Two posts hold the top plate of a robot's steel floor stand above its deck. Take the deck's top face as datum.

- The top plate's underside is 293 mm up. Both plates are 15 mm mild steel.
- A 3 mm sheet skirt lies flat against the post's outer side. Its M5 screws come from outside, at 42 mm to each side of the post's middle and at heights of 32 and 276 mm. Nobody can reach behind them.
- The top plate has a round opening that begins 75 mm in from the skirt. Stay clear of it.

The 95 kg robot tips the plate along the skirt with up to 280 Nm in service and 800 Nm in a crash, shared by both posts. Its tool is 850 mm out and should move less than 0.1 mm through the posts' bending. Dry hall, painted. 400 a year.

Strength is no issue here; stiffness is. Each post takes 140 Nm over 293 mm. A 60 × 60 × 5 mm square tube would tilt enough to move the tool 0.3 mm. A 120 × 60 × 5 mm rectangular tube, with its long side along the skirt, has about 2.9 million mm⁴. That gives 140,000 × 293 / (210,000 × 2.9 million) = 0.00007 rad, or 0.06 mm at 850 mm.

The 60 mm depth stays 15 mm clear of the opening. S235 tube is a stock section and welds to both plates, so the post is only sawn square to 293 mm and needs no end plates. Weld it along its two short sides and its inner long side only: a bead on the outer side would hold the skirt off.

The four skirt screws go into M5 threads tapped straight through the 5 mm wall. That is about six turns, enough for a sheet cover, and it needs no nuts inside the closed tube.

CAD program (build123d, mm):

```python
"""Post. Carries the top plate; the upper skirt is screwed to its -y side."""

import math
from build123d import *

PLINTH_H = 560
DECK_H = 252
PLATE_T = 15
POST_W = 120
POST_D = 60
TUBE_WALL = 5
SKIRT_SCREWS = [(x, z) for x in (-42, 42) for z in (DECK_H + 32, PLINTH_H - 32)]
ADD, CUT = Mode.ADD, Mode.SUBTRACT


def rectangle(x0, x1, y0, y1, r=0):
    return [(x0, y0, r), (x1, y0, r), (x1, y1, r), (x0, y1, r)]


def outline(points, plane=Plane.XY):
    """A face through corners (x, y), or (x, y, radius) where they are rounded."""
    at, spans = [Vector(*p[:2]) for p in points], []
    for k, p in enumerate(points):
        a, b = (at[k - 1] - at[k]).normalized(), (at[(k + 1) % len(at)] - at[k]).normalized()
        r, half = p[2] if len(p) > 2 else 0, math.radians(a.get_angle(b)) / 2
        back = r / math.tan(half)
        spans.append((at[k] + a * back, at[k] + (a + b).normalized() * (r / math.sin(half) - r) if r else None, at[k] + b * back))
    edges = []
    for (a, mid, b), (following, *_) in zip(spans, spans[1:] + spans[:1]):
        edges += [Edge.make_three_point_arc(a, mid, b)] if mid is not None else []
        edges += [Edge.make_line(b, following)] if (b - following).length > 1e-5 else []
    return plane * Face(Wire(edges))


def inset(points, by):
    """A counter-clockwise outline with every side moved in; by is one number, or one for the side after each corner."""
    by, at, out = by if isinstance(by, list) else [by] * len(points), [Vector(*p[:2]) for p in points], []
    for k, p in enumerate(points):
        a, b = (at[k] - at[k - 1]).normalized(), (at[(k + 1) % len(at)] - at[k]).normalized()
        q = at[k] + (b * by[k - 1] - a * by[k]) * (1 / a.cross(b).Z)
        out.append((q.X, q.Y, max(p[2] - min(by[k - 1], by[k]), 2) if len(p) > 2 and p[2] else 0))
    return out


def prism(points, z0, z1, mode=ADD, plane=Plane.XY):
    return extrude(outline(points, plane.offset(z0)), z1 - z0, dir=plane.z_dir, mode=mode)


def sunk(places, profile):
    tool = Solid.revolve(outline([(0, 0), *profile, (0, profile[-1][1])], Plane.XZ), 360, Axis.Z)
    add([place * tool for place in places], mode=CUT)


def drill(places, *steps):
    """Holes in steps of (diameter, depth)."""
    sunk(places, [(d / 2, -z) for (d, z1), (_, z0) in zip(steps, [(0, 0), *steps]) for z in (z0, z1)])


TOP_Z = PLINTH_H - PLATE_T
POST_SCREWS = [Pos(x, -POST_D / 2, z - DECK_H) * Rot(90, 0, 0) for x, z in SKIRT_SCREWS]


def box_tube(w, d, length):
    section = rectangle(-w / 2, w / 2, -d / 2, d / 2, 2 * TUBE_WALL)
    prism(section, 0, length)
    prism(inset(section, TUBE_WALL), 0, length, CUT)


with BuildPart() as post:
    box_tube(POST_W, POST_D, TOP_Z - DECK_H)
    drill(POST_SCREWS, (5, TUBE_WALL))

result = post.part
```
